In a holder for AA cells, the positive lead has to be joined to the contact of the first cell, and this part makes that joint; 10,000 a year. It lies flat on the inside of the end wall. A 2.5 mm eyelet on the cell's axis clamps it: the eyelet grips 1.5 mm in all, of which the wall takes 0.9, and its rolled end is 3.7 mm across. From that axis the floor is 7.15 mm below and the nearest rib 7.2 mm to the side. The cell's shoulder stands 2.15 mm off the wall. The lead is 1.2 mm over its insulation, leaves along the floor and carries up to 2.6 A.

The eyelet's grip leaves 1.5 - 0.9 = 0.6 mm, so that is the sheet thickness. Brass C260 blanks cleanly, and tin makes it easy to solder. One die pierces both holes and cuts the outline.

The head is drawn 5.8 mm wide at its back edge, which the taper and the rounded corners bring down to 5.1 mm at the widest. Round a 2.6 mm hole that is enough for the 3.7 mm rolled eyelet to bear on metal all round. From there it tapers to a 2.6 mm tail, which ends 8 mm from the eyelet's axis with a 0.8 mm eye for the stripped lead at 6.4 mm. That keeps the joint clear of the rolled contact.

A tail of 8 mm would hit the floor if it pointed straight down and the rib if it lay level. At 45 degrees its rounded corners reach about 6.3 mm each way, and it fits. With the lead lying on it the stack is 0.6 + 1.2 = 1.8 mm, which clears the cell's shoulder by 0.35 mm. All four corners are rounded.

CAD program (OpenSCAD, mm):

```openscad
// Solder tag.

$fn = 96;

EYELET_D = 2.5;
WIRE_D = 0.6;
TAG_D = 5.8;
TAG_W = 2.6;
TAG_L = 8;
TAG_EYE = 0.8;
TAG_EYE_AT = 6.4;
TAG_OUTLINE = [[-TAG_D / 2, TAG_D / 2, 2.2], [-TAG_D / 2, -TAG_D / 2, 2.2], [TAG_L, -TAG_W / 2, 1], [TAG_L, TAG_W / 2, 1]];  // corners and their radii

eps = 0.01;
taper = atan((TAG_D - TAG_W) / 2 / (TAG_L + TAG_D / 2));  // slope of the long sides

// A circle that touches both sides of its corner
module corner(x, y, r) {
    inset = r / cos(taper) + sign(x) * -r * tan(taper);
    translate([x - sign(x) * r, y - sign(y) * inset])
        circle(r);
}

module outline() {
    hull()
        for (c = TAG_OUTLINE)
            corner(c[0], c[1], c[2]);
}

difference() {
    linear_extrude(WIRE_D)
        outline();
    translate([0, 0, -eps])
        cylinder(r = EYELET_D / 2 + 0.05, h = WIRE_D + 2 * eps);
    translate([TAG_EYE_AT, 0, -eps])
        cylinder(d = TAG_EYE, h = WIRE_D + 2 * eps);
}
```
